- Job: join a planetary reducer to the driven end of a ball screw, and clamp the screw's bearings. Three drives in each stone saw.
- Datum: outer face of a steel bearing plate, z = 0, outward positive.
- Two bearings, 62 mm outside, lie partly in the plate and end at z = 22. Only their outer rings may be touched.
- Lock nut: 45 mm across, to z = 36. Screw end: z = 68.
- Clamp coupling: 55 mm across, z = 42 to 98, with radial clamp screws at z = 52 and 88 that must be reached once all is in place.
- Plate: four M8 threads on a 130 mm circle.
- Reducer: 110 mm spigot, 4 mm long; four M8 screws on a 130 mm circle; its 25 mm shaft reaches 55 mm back from its face.
- Load: 29 kN peak, pushing the bearings outward; 54 N m.
- 180 a year, under covers.

Everything here is round and must share one axis, so I turn it from thick-walled 6061 tube and anodise it.

The length follows from the shafts: the screw ends at 68, 2 mm of gap and 55 mm of shaft put the reducer's face at 125. The bore is 62 mm over the bearings, narrows to 54 mm as a shoulder on their outer rings, and opens to 70 mm around the coupling.

The lower flange starts at z = 0.4, not 0. Its screws therefore pull on the bearings before the flange can touch the plate. The shoulder's 0.8 mm chamfer and the 1 mm rounding of the bearing's edge leave a land from 55.6 to 60 mm across, 400 mm². Tightened to 16 N m, the four screws pull about 10 kN each, 40 kN in all, so the rings stay clamped at 29 kN. The shoulder then carries at most (40,000 + 29,000) / 400 mm² = 173 MPa; 6061-T6 yields at about 240 MPa.

Both flanges are 148 mm across, with a 90 mm waist between them that leaves room for the lower screws' heads. Four 9 mm holes in the upper flange let a key reach those screws; the reducer's threads sit 45° away. Two 14 mm side holes lead to the coupling's clamp screws.

The model, in OpenSCAD:

```openscad
/* Screw housing. */

$fn = 96;

eps = 0.01;
EDGE = 0.8;  // lead-in chamfer of turned pieces and bores
CLEARANCE = 9;  // M8
BEARING_SHOULDER = 54;
HOUSING_L = 125;
REDUCER_PILOT = 110;
NIP = 0.4;  // the flange of a housing or cap stands off its plate, so that its screws clamp the outer rings
FLANGE = 14;
HEAD = 16;  // thickness of the flange at the reducer

// rows of [diameter, from z, to z]
OUTSIDE = [
    [148, NIP, FLANGE],
    [90, FLANGE, HOUSING_L - HEAD],
    [148, HOUSING_L - HEAD, HOUSING_L]
];
INSIDE = [
    [62, NIP, 22],
    [BEARING_SHOULDER, 22, 28],
    [70, 28, 120],
    [REDUCER_PILOT, 120, HOUSING_L]
];
COUPLING_Z = [42, 98];

BOLT_CIRCLE = 130;
REDUCER_BOLT = 8;


// [radius, z] along rows of a turned piece, with a chamfer on each outer corner.
function contour(rows, inside = false) =
    let (s = inside ? -1 : 1, last = len(rows) - 1)
    [for (k = [0 : last])
        let (
            d = rows[k][0],
            r = d / 2,
            z0 = rows[k][1],
            z1 = rows[k][2],
            low = k == 0 || s * (d - rows[k - 1][0]) > 2 * EDGE,
            high = k == last || s * (d - rows[k + 1][0]) > 2 * EDGE
        )
        each concat(
            low ? [[r - s * EDGE, z0], [r, z0 + EDGE]] : [[r, z0]],
            high ? [[r, z1 - EDGE], [r - s * EDGE, z1]] : [[r, z1]]
        )
    ];

function reversed(points) = [for (i = [len(points) - 1 : -1 : 0]) points[i]];

module turned(outside, inside) {
    rotate_extrude($fn = 240)
        polygon(concat(contour(outside), reversed(contour(inside, inside = true))));
}

module ring(d, count, first = 0) {
    for (k = [0 : count - 1])
        rotate(first + 360 * k / count)
            translate([d / 2, 0, 0])
                children();
}


difference() {
    turned(OUTSIDE, INSIDE);

    // clearance holes for the housing's screws
    ring(BOLT_CIRCLE, 4)
        translate([0, 0, -0.5])
            cylinder(d = CLEARANCE, h = FLANGE + 0.5 + eps);

    // ways for the driver
    ring(BOLT_CIRCLE, 4)
        translate([0, 0, HOUSING_L - HEAD - eps])
            cylinder(d = 9, h = HEAD + 2 * eps);

    // tapped holes for the reducer's screws
    ring(BOLT_CIRCLE, 4, first = 45)
        translate([0, 0, HOUSING_L - HEAD - eps])
            cylinder(d = REDUCER_BOLT, h = HEAD + 2 * eps);

    // ways to the coupling's clamp screws
    for (z = [COUPLING_Z[0] + 10, COUPLING_Z[1] - 10])
        translate([0, 0, z])
            rotate([90, 0, 0])
                cylinder(d = 14, h = 50);
}
```
